- Leads oil from a small pump to the piston of a shut-off valve, inside the oil case of a vacuum pump.
- Datum: the pump's shaft axis and the flat face of its housing. Both ends lie in one upright plane, 30 mm to the side of the axis.
- Lower end: a compression socket for 4 mm pipe that opens upward, 101 mm from the face. Its floor is 53 mm above the axis, its mouth 62 mm.
- Upper end: a like socket 73.5 mm above the axis that opens away from the face. Its floor is 3 mm from the face, its mouth 12 mm.
- Clear room up to 85 mm above the axis.
- Pressure up to 2.6 bar, oil up to 90 °C, steady vibration at 24 Hz.
- Each opening of the valve takes about 1 cm³.
- 4,000 a year.

The two sockets face directions at right angles in one plane, so a single bend joins them. Soft copper tube bends cleanly, seals under a compression ring and stands hot oil.

The tight spot is the lower end. Between the socket's mouth at 62 mm and the upper line at 73.5 mm there are 11.5 mm. A bend of 10 mm radius, 2.5 times the tube's diameter, leaves 1.5 mm of straight pipe above the socket, so the ring grips round, unbent tube. The straight ends are 10.5 and 88 mm long, 9 mm of each in its socket.

The wall is 0.75 mm. Pressure stresses it by only 0.26 × 1.25 / 0.75 = 0.4 MPa; the thickness serves bending and clamping. The 2.5 mm bore is ample for 1 cm³ of oil at a start.

The part in FreeCAD (millimetres):

```python
"""Oil pipe. From the oil pump to the piston of the shut-off valve.

The origin is the centre of its lower end, on the socket's floor: 101 mm from the housing's face,
53 mm above the shaft's axis and 30 mm to its side. z is up, and the face lies toward -x.
"""

import FreeCAD as App
import Part
from FreeCAD import Vector

AXIS = 103                                    # shaft above the floor; in FACE and PIPE_START, x counts from the motor's face
FACE = 112                                    # where pump core and oil case begin
PIPE_X = 30
PIPE_Z = 8
PIPE_D = 4
PIPE_WALL = 0.75
PIPE_R = 10
FEED_Y = 73.5
UNION_L = 12
UNION_SOCKET = 9
FRONT_T = 12
FIRST_L = 47
MIDDLE_T = 18
SECOND_L = 16
FIRST_AT = FACE + FRONT_T
MIDDLE_AT = FIRST_AT + FIRST_L
SECOND_AT = MIDDLE_AT + MIDDLE_T
REAR_AT = SECOND_AT + SECOND_L
END_TOP = 50
PIPE_START = (REAR_AT + PIPE_Z, PIPE_X, AXIS + END_TOP + UNION_L - UNION_SOCKET)
PIPE_RISE, PIPE_RUN = AXIS + FEED_Y - PIPE_START[2] - PIPE_R, PIPE_START[0] - PIPE_R - FACE - UNION_L + UNION_SOCKET


def bent_rod(radius):
    rise = Part.makeCylinder(radius, PIPE_RISE)
    disc = Part.Face(Part.Wire(Part.makeCircle(radius, Vector(0, 0, PIPE_RISE))))
    bend = disc.revolve(Vector(-PIPE_R, 0, PIPE_RISE), Vector(0, -1, 0), 90)
    run = Part.makeCylinder(radius, PIPE_RUN, Vector(-PIPE_R, 0, PIPE_RISE + PIPE_R), Vector(-1, 0, 0))
    return rise.multiFuse([bend, run]).removeSplitter()


result = bent_rod(PIPE_D / 2).cut(bent_rod(PIPE_D / 2 - PIPE_WALL)).removeSplitter()

Part.show(result)
```
